On each end of a small stator stack, something must keep the wire of 12 coils off the steel and in place while it is wound. From the stack's end face at z = 0: the bore is 30 mm, twelve parallel teeth 3.4 mm wide reach out to slot floors 25 mm from the axis, the slot mouths are 2 mm wide, and three notches 2.1 mm wide, with floors at 26.3 mm radius, run along the outside, evenly spaced and each in line with a tooth. Paper 0.25 mm thick lines the slots. The coils fill 16.7 to 24.7 mm radius and build up 3.7 mm at their outer end; the frame round the part has a 55 mm bore, the winding carries 220 V and reaches about 135 °C, and two per motor make 10,000 a year.

The part repeats the stack's end face as a 1.5 mm plate, so the wire crosses each tooth on plastic and the slot mouths stay open for the winding needle. The plate ends flush with the steel's slot edges and doesn't cover them from the side. The slot paper does that, and must stand 1.5 mm out of the stack at each end, level with the plate's top. The plate is 54.7 mm across and slips into the frame.

Two cheeks stand on each tooth and stop the turns from sliding in or out. They rise 4 mm, just over the coil's 3.7. The outer one is 5.6 mm wide, where the coil is thickest. The inner one is 3 mm wide and stays behind the bore.

Three nibs, 2 mm wide and 3 mm long, reach into the stack's notches and line the plate up with the teeth before winding.

I mould it in flame-retardant PBT with 30 % glass, which stays stiff at 135 °C under the wire's pull. The mould parts on the face that lies on the stack. Cheeks and nibs stand square to it and taper, so no slides are needed.

The model, in CadQuery:

```python
"""Coil insulator. z = 0 lies on the stack; two cheeks on each tooth keep its coil."""

import math
import cadquery as cq

DRAFT = 1.5
STATOR_D = 56
SLOTS = 12
STATOR_BORE, SLOT_FLOOR, TOOTH_W, SLOT_MOUTH, SHOE_R, SLOT_R = 30, 25, 3.4, 2, 16, 0.4
STACK_KEYS, STACK_KEY_W, STACK_KEY_DEPTH, STACK_KEY_L = 3, 2.1, 1.7, 3
INSULATOR_D, INSULATOR_T, CHEEK_T, CHEEK_W, CHEEK_H = 54.7, 1.5, 1.2, 5.6, 4
COIL_FROM = 16.7


def stator_slot(height):
    """The slot that lies along +x, between two parallel-sided teeth; its floor stands square to each."""
    def on_flank(along, way):
        a = math.pi / SLOTS
        return (
            along * math.cos(a) + TOOTH_W / 2 * math.sin(a),
            way * (along * math.sin(a) - TOOTH_W / 2 * math.cos(a)),
        )

    sides = [[on_flank(SLOT_FLOOR, way), on_flank(COIL_FROM - SLOT_R, way), (SHOE_R, way * SLOT_MOUTH / 2), (STATOR_BORE / 2 - 1, way * SLOT_MOUTH / 2)] for way in (1, -1)]
    return (
        cq.Workplane("XY")
        .polyline([(SLOT_FLOOR / math.cos(math.pi / SLOTS), 0), *sides[0], *sides[1][::-1]])
        .close()
        .extrude(height)
        .edges("|Z").edges(">>X[-2]")
        .fillet(SLOT_R)
    )


def stator_section(outside_d, height):
    slot = stator_slot(height).val()
    return (
        cq.Workplane("XY")
        .circle(outside_d / 2)
        .circle(STATOR_BORE / 2)
        .extrude(height)
        .polarArray(0, 180 / SLOTS, 360, SLOTS)
        .eachpoint(lambda loc: slot.moved(loc), combine="cut")
    )


key_t = INSULATOR_D / 2 - STATOR_D / 2 + STACK_KEY_DEPTH - 0.15

inner_cheeks = (
    cq.Workplane("XY", origin=(0, 0, INSULATOR_T))
    .polarArray(COIL_FROM - CHEEK_T / 2 - SLOT_R, 0, 360, SLOTS)
    .rect(CHEEK_T, TOOTH_W - SLOT_R)
    .extrude(CHEEK_H, taper=DRAFT)
)
outer_cheeks = (
    cq.Workplane("XY", origin=(0, 0, INSULATOR_T))
    .polarArray(SLOT_FLOOR + CHEEK_T / 2 + SLOT_R, 0, 360, SLOTS)
    .rect(CHEEK_T, CHEEK_W)
    .extrude(CHEEK_H, taper=DRAFT)
)
keys = (
    cq.Workplane("XY")
    .polarArray(INSULATOR_D / 2 - key_t / 2 - 0.05, 0, 360, STACK_KEYS)
    .rect(key_t, STACK_KEY_W - 0.1)
    .extrude(STACK_KEY_L, taper=0.5)
    .mirror("XY")
)

result = (
    stator_section(INSULATOR_D, INSULATOR_T)
    .union(inner_cheeks)
    .union(outer_cheeks)
    .union(keys)
)
```
